- Upper cheek of a folding two-blade propeller hub. With the hub below, it holds both blade pivots.
- Datum: the rotor's axis.
- The hub's post, 33 mm across at its top, carries the part. Four M3 screws pass down through it into the motor on a 25 mm circle, at 45° to the line of the blades.
- Blade pivots: M6 screws 41 mm either side of the axis, each clamping a 16 mm sleeve against the part. A 28 mm washer lies under it at each pivot.
- Each blade pulls outward with 5.3 kN at 4,300 rpm. Hub and part share it about equally.
- It must not unbalance the rotor.
- Outdoors, in chemical spray.
- 6,000 a year.

This is a flat link in tension, and 6,000 a year pay for a compound die that pierces and blanks it in one stroke. All holes then sit true to the outline, which helps the balance. The shape is the same on both sides of the axis for the same reason.

I use 3 mm 5052-H32. The ends are 28 mm across to cover the washers, and the middle is 36 mm, just over the post. The weakest section is at the pivot hole: (28 - 6.2) × 3 = 65 mm². Half of a blade's pull puts 41 MPa on it. If the plate had to take the whole pull, it would be 81 MPa, still well below yield.

The pivot holes are 6.2 mm, a close fit on M6. The four screw holes are 3.4 mm, wider than the sheet is thick, so the punches last. A 12 mm hole opens the centre. Tumbling takes off the burr before anodising.

The model, in CadQuery:

```python
"""Hub plate."""

from math import sqrt
import cadquery as cq

CLEAR = {3: 3.4, 4: 4.5, 5: 5.5, 6: 6.6}
SIDES = (1, -1)
BLADE_PIVOT = 41
HUB_PCD = 25
HUB_D = 34
HUB_END_D = 28
HUB_PLATE_T = 3


def lozenge(middle_d, end_d, ends):
    """A round middle with a smaller round lobe at each x in ends, joined by tangents."""
    tangents = []
    for x in ends:
        c = (middle_d - end_d) / 2 / x
        s = sqrt(1 - c * c)
        tangents.append(((middle_d / 2 * c, middle_d / 2 * s), (x + end_d / 2 * c, end_d / 2 * s)))
    (near_l, far_l), (near_r, far_r) = tangents
    left, right = ends
    return (
        cq.Workplane("XY")
        .moveTo(*near_l)
        .threePointArc((0, middle_d / 2), near_r)
        .lineTo(*far_r)
        .threePointArc((right + end_d / 2, 0), (far_r[0], -far_r[1]))
        .lineTo(near_r[0], -near_r[1])
        .threePointArc((0, -middle_d / 2), (near_l[0], -near_l[1]))
        .lineTo(far_l[0], -far_l[1])
        .threePointArc((left - end_d / 2, 0), far_l)
        .close()
    )


result = (
    lozenge(HUB_D + 2, HUB_END_D, (-BLADE_PIVOT, BLADE_PIVOT))
    .extrude(HUB_PLATE_T)
    .faces(">Z")
    .workplane(origin=(0, 0, HUB_PLATE_T))
    .tag("top")
    .polarArray(HUB_PCD / 2, 45, 360, 4)
    .hole(CLEAR[3])
    .workplaneFromTagged("top")
    .pushPoints([(s * BLADE_PIVOT, 0) for s in SIDES])
    .hole(6.2)
    .workplaneFromTagged("top")
    .hole(12)
)
```
